In a branch cutter on a drone's arm, this part turns the blade at a tenth of the servo's speed, through a sector of a 120-tooth wheel of module 0.8 and 20°, shifted inward by 0.4 module, on centres 52.8 mm apart. Heights run from the servo's face: a driving disc with a 6.1 mm hole, flattened to 4.2 mm, lies from 2 to 5 mm; the 2.8 mm thick sector starts at 14 mm; and two 6 x 15 x 5 mm ball bearings start at 8.5 and 17.7 mm. It carries 1.37 N m in every cut, for thousands of cuts among sap and dust, with grease on the teeth. One is needed a year.

A tenth of 120 gives 12 teeth. So few would be undercut at 20° without a profile shift of about 0.3, so the teeth are moved out by 0.4 module, to match the sector.

At the 4.8 mm pitch radius, 1.37 N m is 285 N on the teeth. Stainless steel 420, hardened to 54 HRC, resists both that and the sap. Flank pressure is the limit, and wear is to be tested.

Gear and shaft are one piece, turned from bar and hobbed, with the journals ground after hardening. The teeth are 3.6 mm wide and cover the sector on both sides. Journals of 6.008 mm press into the bearings on either side, so the servo feels none of the side load. Shoulders of 7.8 mm keep the teeth 0.3 mm off the bearings.

The lower end is a 5.9 mm tang with flats 4 mm apart. Its 0.2 mm of play passes torque but forgives a small offset.

The part in CadQuery (millimetres):

```python
"""Pinion."""

from math import acos, cos, degrees, pi, radians, sin, tan
import cadquery as cq

JOURNAL = 0.008
HORN_H = 2
MODULE = 0.8
PRESSURE_ANGLE = 20
PINION_TEETH = 12
SHIFT, BACKLASH = 0.4, 0.03  # the pinion's teeth are shifted out and the sector's in; each is thinned by so much
PINION_TIP = MODULE * (PINION_TEETH / 2 + 1 + SHIFT)
PINION_BEARING = (6, 15, 5)
PINION_SHOULDER = 7.8
PINION_FACE = 3.6
PINION_GAP = 0.3
DRIVE_DISC_T = 3
TANG_D = 5.9
TANG_FLATS = 4
FRAME_Z = 7.5
FRAME_LIP = 1
BEARING_Z = FRAME_Z + FRAME_LIP  # where the lower bearing starts
TEETH_Z = BEARING_Z + PINION_BEARING[2] + PINION_GAP
UPPER_BEARING_Z = TEETH_Z + PINION_FACE + PINION_GAP


def polar(r, angle):
    return r * cos(radians(angle)), r * sin(radians(angle))


def tooth_gap(teeth, shift):
    """The gap between two involute teeth, on +x."""
    angle, pitch = radians(PRESSURE_ANGLE), MODULE * teeth / 2
    base, root, beyond = pitch * cos(angle), pitch - MODULE * (1.25 - shift), pitch + MODULE * (1.2 + shift)
    at_base = (pi / 2 - 2 * shift * tan(angle) + BACKLASH / MODULE) / teeth - tan(angle) + angle
    radii = [max(base, root) + (beyond - max(base, root)) * k / 5 for k in range(6)]
    flank = [(r, degrees(at_base + tan(acos(min(1, base / r))) - acos(min(1, base / r)))) for r in radii]
    upper = [polar(r, half) for r, half in flank]
    lower = [polar(r, -half) for r, half in flank]
    foot = flank[0][1]
    return (
        cq.Workplane("XY", origin=(0, 0, TEETH_Z))
        .moveTo(*polar(root, -foot))
        .lineTo(*lower[0])
        .spline(lower[1:], includeCurrent=True)
        .threePointArc((beyond, 0), upper[-1])
        .spline(upper[-2::-1], includeCurrent=True)
        .lineTo(*polar(root, foot))
        .threePointArc((root, 0), polar(root, -foot))
        .close()
        .extrude(PINION_FACE)
    )


TANG_Z, PINION_END, PINION_JOURNAL = HORN_H + PINION_GAP, UPPER_BEARING_Z + PINION_BEARING[2], (PINION_BEARING[0] + JOURNAL) / 2


def pinion_section(journal=PINION_JOURNAL):
    shoulder, top = PINION_SHOULDER / 2, TEETH_Z + PINION_FACE
    return [(0, TANG_Z), (TANG_D / 2 - 0.3, TANG_Z), (TANG_D / 2, TANG_Z + 0.3), (TANG_D / 2, BEARING_Z - 0.5), (journal, BEARING_Z),
            (journal, TEETH_Z - PINION_GAP), (shoulder, TEETH_Z - PINION_GAP), (shoulder, TEETH_Z), (PINION_TIP, TEETH_Z), (PINION_TIP, top),
            (shoulder, top), (shoulder, UPPER_BEARING_Z), (journal, UPPER_BEARING_Z), (journal, PINION_END - 0.3), (journal - 0.3, PINION_END),
            (0, PINION_END)]


pinion = cq.Workplane("XZ").polyline(pinion_section()).close().revolve(360, (0, 0, 0), (0, 1, 0))

gap = tooth_gap(PINION_TEETH, SHIFT)
for k in range(PINION_TEETH):
    pinion = pinion.cut(gap.rotate((0, 0, 0), (0, 0, 1), (k + 0.5) * 360 / PINION_TEETH))

flats = (
    cq.Workplane("XY", origin=(0, 0, TANG_Z))
    .pushPoints([(0, side * (TANG_FLATS + TANG_D) / 2) for side in (1, -1)])
    .rect(2 * TANG_D, TANG_D)
    .extrude(DRIVE_DISC_T)
)

result = pinion.cut(flats)
```
